In a steered drive unit the traction motor stands on top of a slewing bearing and turns with its inner ring. This part joins the two. Datum: the bearing's upper face and its axis.

- Inner ring: bore 115, outside 178, twelve 9 mm holes on a 139 circle. M8 screws must clamp it through to a gearbox whose threads start 63 below the datum and are 17 deep.
- The outer ring stands still. So does a plate with a bore of 190, whose top is 17 above the datum.
- Motor: foot 200 in diameter, spigot 95 in diameter and 5 long, four 9 mm holes on a 178 circle. Its M8 screws reach 13 below the foot. The foot stands 40 above the datum.
- A 32 mm shaft end reaches 7 above the datum in the middle.
- Motor and brake weigh 22 kg, and the brake holds 16 N m.
- 100 a year.

Motor and bearing must share one axis, so the part is turned, with a spigot for the bearing's bore below and a 95 mm recess for the motor above. It is S355.

The motor's holes lie on the same circle as the edge of the inner ring, and its foot reaches out over the standing plate. The part therefore has two diameters. A 164 mm body stands on the inner ring alone, 7 inside its edge. A 200 mm rim, 15 thick, starts 25 up and turns 8 above the plate. The rim is tapped M8 for the motor, and its 15 mm hold the 13 of screw.

The twelve clamping screws sit in counterbores 28 deep, so their heads lie under the motor's foot. That leaves 12 mm below each head, and 90 mm screws then reach 15 into the gearbox.

A 60 mm bore clears the shaft end.

The model, in build123d:

```python
"""Motor flange."""

import math
from build123d import *

SLEW_BORE = 115
SLEW_PITCH = 178
SLEW_INNER = 139
SLEW_N = 12
FLANGE_D, FLANGE_H, FLANGE_SINK, MOTOR_PILOT, MOTOR_CIRCLE = 200, 40, 28, 95, 178
CLEAR = {3: 3.4, 4: 4.5, 5: 5.5, 6: 6.6, 8: 9, 10: 11, 12: 13.5, 16: 17.5}
CUT = Mode.SUBTRACT


def shape(points, mode=Mode.ADD):
    turning = sum(a[0] * b[1] - a[1] * b[0] for a, b in zip(points, points[1:] + points[:1]))
    return Polygon(*(points if turning > 0 else points[::-1]), align=None, mode=mode)


def rod(d, z0, z1, at=((0, 0),), mode=Mode.ADD):
    with Locations(*[(x, y, (z0 + z1) / 2) for x, y in at]):
        Cylinder(d / 2, abs(z1 - z0), mode=mode)


def turned(profile, mode=Mode.ADD):
    """Revolves (radius, height) points about z."""
    with BuildSketch(Plane.XZ) as section:
        shape(profile)
    revolve(section.sketch, Axis.Z, mode=mode)


def circle(d, n, start=0):
    return [(d / 2 * math.cos(math.radians(start + 360 * k / n)), d / 2 * math.sin(math.radians(start + 360 * k / n))) for k in range(n)]


SLEW_INNER_HOLES = circle(SLEW_INNER, SLEW_N, 180 / SLEW_N)
MOTOR_HOLES = circle(MOTOR_CIRCLE, 4, 45)
SLEW_SPIGOT, SLEW_SHOULDER = SLEW_BORE / 2 - 0.03, SLEW_PITCH / 2 - 7
MOTOR_FLANGE = [(30, -8), (SLEW_SPIGOT - 1, -8), (SLEW_SPIGOT, -7), (SLEW_SPIGOT, 0), (SLEW_SHOULDER, 0), (SLEW_SHOULDER, FLANGE_H - 15), (FLANGE_D / 2, FLANGE_H - 15), (FLANGE_D / 2, FLANGE_H - 1),
                (FLANGE_D / 2 - 1, FLANGE_H), (MOTOR_PILOT / 2 + 1, FLANGE_H), (MOTOR_PILOT / 2, FLANGE_H - 1), (MOTOR_PILOT / 2, FLANGE_H - 6), (30, FLANGE_H - 6)]

with BuildPart() as flange:
    turned(MOTOR_FLANGE)
    with Locations(*[(x, y, FLANGE_H) for x, y in SLEW_INNER_HOLES]):
        CounterBoreHole(CLEAR[8] / 2, 15 / 2, FLANGE_SINK)
    rod(8, FLANGE_H - 15, FLANGE_H, MOTOR_HOLES, CUT)

result = flange.part
```
